Job: the piston of a gas-loaded oil strut that carries part of a robot arm's weight. Oil presses on the rod side only. The far side is open to air through a filter.

It runs in a honed 63 mm bore. The 32 mm rod ends in a shoulder and an M24x2 stud, 24 mm long with a 4.5 mm undercut at the shoulder. Take that shoulder as datum. The bought seal is 63 x 52 x 8 mm, and the guide tape is 5.6 mm wide and 1.5 mm thick.

Pressure swings between 110 and 177 bar with each robot cycle. A bursting disc limits it to 290 bar, or 67 kN on the piston. No oil may leak past the thread. It must be possible to tighten the piston from the open end. 400 a year.

Oil could creep along a through thread, so I make the thread blind. It is 27 mm deep in a 40 mm long piston. With the tap's run-out, 9 mm of solid floor is left behind it, and no extra seal is needed.

C45 is strong enough and turns well. Outside, grooves, front face and thread are cut in one chucking, so the guides run true to the thread and square to the rod's shoulder. The thread itself has up to 0.2 mm of play to each side, so a fixture centres the piston on the rod while it is tightened.

The outside is 62.5 mm, which leaves 0.25 mm all round. Two tapes in 60 mm grooves fill the bore exactly (60 + 2 x 1.5 = 63 mm) and keep steel off the honed wall. They sit 5 mm from the ends, as far apart as the length allows, to resist tilting. The seal lies midway between them in a groove of 52 mm diameter and 8 mm width. That leaves 14 mm of steel over the thread.

Two 6 mm holes in the rear face, on a 42 mm circle, take a pin spanner.

The oil pulls the piston off the rod's shoulder with 25 to 41 kN in each cycle, and a thread that is merely screwed home could work loose. If it came off, the strut would let go. So I have it tightened to 200 N m, with medium threadlocker on a degreased thread. At a friction of 0.14 that clamps it with 48 kN. It also puts 4.8 kN on each pin of the spanner, so I ask for hardened pins.

CAD program (FreeCAD, mm):

```python
"""Piston. Z runs along the rod toward the open end, and the rod's shoulder, the brief's datum, lies at z = 418."""

import FreeCAD as App
import Part
from FreeCAD import Vector

BARREL_BORE = 63
ROD_THREAD = 24
PISTON_L = 40
PISTON_BACK = 458


def sleeve(outer, inner, z0, z1):
    ring = Part.makeCylinder(outer / 2, z1 - z0, Vector(0, 0, z0))
    return ring.cut(Part.makeCylinder(inner / 2, z1 - z0, Vector(0, 0, z0)))


def tap(d, depth, pitch, z):
    """A blind threaded hole that goes up from z, with its core drilled two pitches deeper."""
    r = d / 2
    core, end = r - pitch / 2, depth + 2 * pitch
    thread = Part.makeCylinder(r, depth + 0.1, Vector(0, 0, z - 0.1))
    return thread.fuse(Part.makeCylinder(core, end, Vector(0, 0, z)))


PISTON_FRONT, PISTON_STUD_L, PISTON_R = PISTON_BACK - PISTON_L, 24, BARREL_BORE / 2 - 0.25
PISTON_SEAL_D, PISTON_SEAL_W, GUIDE_RING_D, GUIDE_RING_W = 52, 8, 60, 5.6
PISTON_SEAL_Z, GUIDE_RINGS_Z = PISTON_BACK - (PISTON_L + PISTON_SEAL_W) / 2, (PISTON_FRONT + 5, PISTON_BACK - 5 - GUIDE_RING_W)
PISTON_GROOVES = [(BARREL_BORE, PISTON_SEAL_D, PISTON_SEAL_Z, PISTON_SEAL_Z + PISTON_SEAL_W),
                  *[(BARREL_BORE, GUIDE_RING_D, z, z + GUIDE_RING_W) for z in GUIDE_RINGS_Z]]

piston = Part.makeCylinder(PISTON_R, PISTON_L, Vector(0, 0, PISTON_FRONT))
piston = piston.makeChamfer(1, [e for e in piston.Edges if isinstance(e.Curve, Part.Circle)])
for groove in PISTON_GROOVES:
    piston = piston.cut(sleeve(*groove))

# The rod thread is degreased, and tightened to 200 N m with medium threadlocker; the spanner's pins are hardened
piston = piston.cut(tap(ROD_THREAD, PISTON_STUD_L + 3, 2, PISTON_FRONT))

# pin spanner
for x in (42 / 2, -42 / 2):
    piston = piston.cut(Part.makeCylinder(6 / 2, 6, Vector(x, 0, PISTON_BACK - 6)))

result = piston
Part.show(result)
```
